Please design the hollow shaft between a joint's motor and its wave generator. It turns at up to 4,141 rpm with 0.92 N m, takes 78 N of thrust either way, and may run 60 K above room temperature. 1,500 a year.

Heights run forward from the rear bearing's rear face:
- −3.5 to 0: an encoder hub, bore 25, outside; a 17 × 23 × 4 bearing inside, from −3.5.
- 0 to 4: bearing 25 × 32 × 4.
- 4.5 to 17.5: rotor, bore 28, pushed on from behind.
- 24.6 to 31.6: bearing 25 × 37 × 7, fitted from the front. A nut of 33 mm bore lies behind it.
- 31.6 to 40.6: a spacer and the wave generator, both bore 25. The generator's end wall, at 40.6, has M2 clearance holes on 21.3 mm at 45°, 135°, 225° and 315°, and 2 mm pin holes at 0° and 180°.

A slow tube, 16.98 mm across, runs through.

Steel grows with its bearings. An aluminium shaft would tighten a 25 mm seat by 0.017 mm more over 60 K. I take prehardened 42CrMo4, turned from both ends, with all outer seats ground in one holding so that they run true at 4,141 rpm.

The diameters fall toward each end, so every part slides on from its own side. A 31 mm collar stops the rotor and still turns freely inside the 33 mm nut. A 28 mm shoulder backs the front bearing's inner ring.

Inside, the shaft is opened to 21.5 mm to save inertia. Only the front 8 mm narrow to 17.5, which gives a 3.7 mm wall for four M2 threads and two pins. At peak each pin carries 0.92 / 0.0213 = 43 N. The nose ends 0.2 mm short of the generator's wall, so the screws clamp spacer and bearing and do not bottom on the shaft. The wall is about 1 mm round the tube's bearing, and about 0.8 mm is left outside the pins.

CAD program (build123d, mm):

```python
"""Motor shaft, built forward from its rear end: z = 0 lies 3.5 mm behind the rear bearing's rear face.

LENGTH and the Z_ heights are the whole actuator's, measured from its rear end.
"""

import math
from build123d import *

PILOT = 0.01  # play on the diameter between the front journal and the bores of spacer and wave generator
BOND = 0.04
PRESS = 0.04
JOURNAL_FIT = 0.01
LIGHT_SEAT = -0.01
EDGE = 0.3
FINE_EDGE = 0.2
LEAD_IN = 0.5
AIR = 0.5  # between the motor's winding and the housing's front wall
LENGTH = 70.4
FLANGE_H, SPLINE_H, RACE_PROUD, RING_H, BRIM_H = 3, 6.5, 1, 16, 3
FRONT_FLANGE_H = 8
WAIST_H = 9
REAR_FLANGE_H = 5
HOUSING_H = FRONT_FLANGE_H + WAIST_H + REAR_FLANGE_H
Z_FLANGE = LENGTH - FLANGE_H
Z_SPLINE = Z_FLANGE - SPLINE_H
Z_RING_TOP = Z_SPLINE - RACE_PROUD
Z_RING = Z_RING_TOP - RING_H
Z_FRONT = Z_RING - BRIM_H
Z_REAR = Z_FRONT - HOUSING_H
M2 = 2
M2_PITCH = 0.4
FRONT_BEARING = (25, 37, 7, 28.8)  # 6805, clamped on both rings: it takes the gear's thrust, 78 N either way at peak torque
REAR_BEARING = (25, 32, 4, 27.4)  # 6705, free to slide in the rear plate
TUBE_BEARING = (17, 23, 4, 19.2)  # 6703, sealed: it steadies the tube's end and closes the gap round the tube
JOURNAL_D, FRONT_SEAT_D, FRONT_BEARING_H = FRONT_BEARING[:3]
REAR_SEAT_D, REAR_BEARING_H = REAR_BEARING[1:3]
TUBE_D, TUBE_SEAT_D, TUBE_BEARING_H = TUBE_BEARING[:3]
Z_WAVE = 59.5
PILOT_H = 1.2
FRONT_WALL = 2.7
NUT_THREAD_H = 2.8
NUT_RELIEF_W = 1.3
Z_WALL = Z_FRONT + PILOT_H - FRONT_WALL
Z_NUT_RELIEF = Z_WALL + NUT_THREAD_H
Z_FRONT_BEARING = Z_NUT_RELIEF + NUT_RELIEF_W
Z_LEDGE = Z_FRONT_BEARING + FRONT_BEARING_H
END_TURN = 2.5
YOKE_BORE = 28
Z_STACK_TOP = Z_WALL - AIR - END_TURN
PLATE_H = 2
Z_PLATE = Z_REAR - PLATE_H
Z_REAR_BEARING = Z_PLATE + PLATE_H
Z_REAR_SHOULDER = Z_REAR_BEARING + REAR_BEARING_H
PILLAR_H = 5
SENSOR_H = 0.9
Z_BOARD_TOP = Z_PLATE - PILLAR_H
ENCODER_RING_H = 1
ENCODER_GAP = 0.4
HUB_WEB = 0.8
HUB_GAP = 0.4
Z_ENCODER = Z_BOARD_TOP + SENSOR_H + ENCODER_GAP
Z_ENCODER_BACK = Z_ENCODER + ENCODER_RING_H
SHAFT_BORE, SHAFT_HOLLOW_D, SHAFT_NOSE_H, COLLAR_D, COLLAR_H, SHOULDER_D = 17.5, 21.5, 8, 31, 2, 28
CLAMP_GAP = 0.2
CAM_PCD, CAM_SCREW_ANGLES, CAM_THREAD_H, CAM_DRILL_H = 21.3, (45, 135, 225, 315), 4.8, 5.6
CAM_PIN_D = 2
CAM_PIN_ANGLES = (0, 180)
CAM_PIN_HOLE_H = 3.5
CAM_PIN_DRILL = 1.8
CAM_PIN_PLAY = 0.02
Z_SHAFT = Z_ENCODER_BACK + HUB_WEB + HUB_GAP
Z_SHAFT_TOP = Z_WAVE - CLAMP_GAP


def turned(datum, outside, inside):
    """A turned piece's two contours, as rows (diameter, height, chamfer) from the bottom up, measured from its datum face."""
    return [[(row[0], row[1] - datum, row[2] if len(row) > 2 else 0) for row in rows] for rows in (outside, inside)]


MOTOR_SHAFT = turned(
    Z_SHAFT,
    [(JOURNAL_D - BOND, Z_SHAFT, EDGE), (JOURNAL_D - BOND, Z_REAR_BEARING - EDGE),
     (JOURNAL_D + JOURNAL_FIT, Z_REAR_BEARING), (JOURNAL_D + JOURNAL_FIT, Z_REAR_SHOULDER),
     (YOKE_BORE + PRESS, Z_REAR_SHOULDER, LEAD_IN), (YOKE_BORE + PRESS, Z_STACK_TOP),
     (COLLAR_D, Z_STACK_TOP, FINE_EDGE), (COLLAR_D, Z_STACK_TOP + COLLAR_H, FINE_EDGE),
     (SHOULDER_D, Z_STACK_TOP + COLLAR_H), (SHOULDER_D, Z_FRONT_BEARING, FINE_EDGE),
     (JOURNAL_D + JOURNAL_FIT, Z_FRONT_BEARING), (JOURNAL_D + JOURNAL_FIT, Z_LEDGE - EDGE),
     (JOURNAL_D - PILOT, Z_LEDGE), (JOURNAL_D - PILOT, Z_SHAFT_TOP, EDGE)],
    [(TUBE_SEAT_D + LIGHT_SEAT, Z_SHAFT, EDGE), (TUBE_SEAT_D + LIGHT_SEAT, Z_SHAFT + TUBE_BEARING_H),
     (SHAFT_HOLLOW_D, Z_SHAFT + TUBE_BEARING_H), (SHAFT_HOLLOW_D, Z_SHAFT_TOP - SHAFT_NOSE_H),
     (SHAFT_BORE, Z_SHAFT_TOP - SHAFT_NOSE_H, LEAD_IN), (SHAFT_BORE, Z_SHAFT_TOP, EDGE)])


def polar(radius, angle):
    return radius * math.cos(math.radians(angle)), radius * math.sin(math.radians(angle))


def bolt_circle(pcd, angles, z=0):
    return [(*polar(pcd / 2, angle), z) for angle in angles]


def corners(contours):
    """The corners (radius, height) of a turned piece's half section: up the outside, down the inside, chamfers cut."""
    outside, inside = contours
    rows = [(Vector(d / 2, z), edge) for d, z, edge in outside + inside[::-1]]
    points = []
    for k, (point, edge) in enumerate(rows):
        neighbours = rows[k - 1][0], rows[(k + 1) % len(rows)][0]
        points += [point + (other - point).normalized() * edge for other in neighbours] if edge else [point]
    return [(point.X, point.Y) for point in points]


def half_section(contours):
    with BuildSketch(Plane.XZ) as section:
        Polygon(*corners(contours), align=None)
    return section.sketch


length = Z_SHAFT_TOP - Z_SHAFT
with BuildPart() as shaft:
    revolve(half_section(MOTOR_SHAFT))
    with Locations(*bolt_circle(CAM_PCD, CAM_SCREW_ANGLES, length)):
        Hole(M2 / 2, CAM_THREAD_H)
        Hole((M2 - M2_PITCH) / 2, CAM_DRILL_H)
    with Locations(*bolt_circle(CAM_PCD, CAM_PIN_ANGLES, length)):
        Hole((CAM_PIN_D + CAM_PIN_PLAY) / 2, CAM_PIN_HOLE_H)
        Hole(CAM_PIN_DRILL / 2, CAM_DRILL_H)

result = shaft.part
```
